On top of a quadcopter's nose this cover shields the camera's controller and carries a satellite receiver, which must see the sky. Take z = 0 at the upper deck's top and y from the aircraft's centre, nose at -y. Inside are a damped plate on mounts at (±19.2, -152.5) and (±6.5, -120), a 40 x 32 mm board about (0, -140) reaching z = 17, and the receiver, 22 x 22 x 8 mm, at y = -132. Cables rise through the deck at y = -102, within x = ±8. Two tapping screws, 2.2 mm, come from below at (±19.5, -119). The front propellers sweep 165 mm round (±195, -180), their tips at z = 16 to 19, and come about 2 mm nearer at full thrust. The deck reaches only 26 mm to each side here and ends at y = -158; round it a lower cover, whose rim runs out to y = -166 and x = ±29, must meet this one's rim. The battery needs the deck behind y = -90. 300 a year, outdoors.

The gap between the propellers fixes the width. I draw the front corners in by 1.5 mm above the deck, which leaves about 4 mm to the blade tips at rest and about 2 mm at full thrust. A hood more than 2 mm wider on each side would be struck.

The height is 36.5 mm. This puts the receiver right under the roof, well above the board, with room for cables between. PA12 lets the satellite signal through, which a metal cover would not, so the receiver needs no window. The walls are about 1.2 mm.

At the back a narrower step, 28 mm wide, runs to y = -98 and covers the cable way, and it leaves the deck behind it free for the battery. Two bosses, 5.2 mm across and 8 mm high, take the screws from below and are tied to the rear wall by ribs, so no screw shows on top. The shape is printed in nylon powder, because a mould is not worth its price for 300 a year.

The part in CadQuery (millimetres):

```python
"""Hood. Covers the gimbal's dampers and controller, and carries the satellite receiver under its roof. Here z counts from the ground, so the upper deck's top is at z = 80 (TOP)."""

import math
import cadquery as cq

RUBBER_FOOT_H = 10  # height
PLATE_T = 3.5
HOLDER_T, BELLY_H = 3, 25
BELLY_Z = RUBBER_FOOT_H + HOLDER_T
KEEL = BELLY_Z + BELLY_H  # the underside of the bottom plate
BAY_H = 35  # between the bottom and top plates
DECK = KEEL + PLATE_T
CEILING = DECK + BAY_H
TOP = CEILING + PLATE_T
WALL = 1.2
PILOT_D, BOSS_D = 1.7, 5.2  # for tapping screws 2.2
HOOD = [(TOP, -167, 28.6, -160, -114.5), (TOP + 11, -166, 29.4, -158.5, -114.5), (TOP + 15, -164.5, 29.2, -156.5, -115.2), (TOP + 36.5, -152, 28, -137, -120)]  # z, prow, half width, corner, back
HOOD_TAPER = 1.5  # over the plate its front corners draw in, 4 clear of the blade tips
HOOD_STEP = [(TOP, 14, -98), (HOOD[-1][0], 14, -109)]  # z, half width, back


def both(points):
    """The points and their mirror images across the middle of the aircraft."""
    return [(side * p[0], *p[1:]) for p in points for side in (1, -1)]


def whole(half):
    """A half outline, closed by its mirror image."""
    return list(half) + [(-p[0], *p[1:]) for p in reversed(half) if p[0]]


def outline(z, corners):
    """A closed wire at height z through rounded corners (x, y, radius)."""
    spots = [cq.Vector(x, y) for x, y, _ in corners]
    wire = cq.Workplane("XY", origin=(0, 0, z))
    for k, (_, _, radius) in enumerate(corners):
        here = spots[k]
        back = (spots[k - 1] - here).normalized()
        ahead = (spots[(k + 1) % len(spots)] - here).normalized()
        half = back.getAngle(ahead) / 2
        run = radius / math.tan(half)
        start, end = here + back * run, here + ahead * run
        middle = here + (back + ahead).normalized() * (radius / math.sin(half) - radius)
        wire = wire.lineTo(start.x, start.y) if k else wire.moveTo(start.x, start.y)
        wire = wire.threePointArc((middle.x, middle.y), (end.x, end.y))
    return wire.close().val()


HOOD_SCREWS = both([(19.5, -119)])


def shell_through(sections):
    """A solid through outlines (z, corners), with straight flanks between them."""
    return cq.Workplane(obj=cq.Solid.makeLoft([outline(z, corners) for z, corners in sections], True))


def inset(corners, d):
    """The corners of an anticlockwise outline, moved inward by d."""
    out = []
    spots = [cq.Vector(x, y) for x, y, _ in corners]
    for k, here in enumerate(spots):
        a = (here - spots[k - 1]).normalized()
        b = (spots[(k + 1) % len(spots)] - here).normalized()
        spot = here + (cq.Vector(-a.y, a.x) + cq.Vector(-b.y, b.x)) * (d / (1 + a.dot(b)))
        radius = max(corners[k][2] - math.copysign(d, a.cross(b).z), 0.6)
        out.append((spot.x, spot.y, radius))
    return out


def hood_plan(row):
    z, prow, half, corner, back = row
    return whole([(0, prow, 9 if row is HOOD[-1] else 38), (half - HOOD_TAPER * (z > TOP), corner, 3.5), (half + 0.2, back, 2.5)])


def hood_step(d=0):
    return shell_through([(z - d * (z > TOP) - (z == TOP) * bool(d), whole([(half - d, -126, 1), (half - d, back - d * 1.1, 3)])) for z, half, back in HOOD_STEP])


inner = [(row[0] - WALL * (row is HOOD[-1]), inset(hood_plan(row), WALL + 0.1)) for row in HOOD]
screws = cq.Workplane("XY", origin=(0, 0, TOP)).pushPoints(HOOD_SCREWS)
bosses = screws.circle(BOSS_D / 2).extrude(8)
ribs = (
    cq.Workplane("XY", origin=(0, 0, TOP))
    .pushPoints(HOOD_SCREWS)
    .box(2.4, HOOD[0][4] - 0.7 - HOOD_SCREWS[0][1], 8, centered=(True, False, False))
)
pilots = (
    cq.Workplane("XY", origin=(0, 0, TOP))
    .pushPoints(HOOD_SCREWS)
    .circle(PILOT_D / 2)
    .extrude(7)
)

hood = (
    shell_through([(row[0], hood_plan(row)) for row in HOOD])
    .union(hood_step())
    .cut(shell_through(inner))
    .cut(hood_step(WALL))
    .union(bosses.union(ribs))
    .cut(pilots)
)

result = hood
```
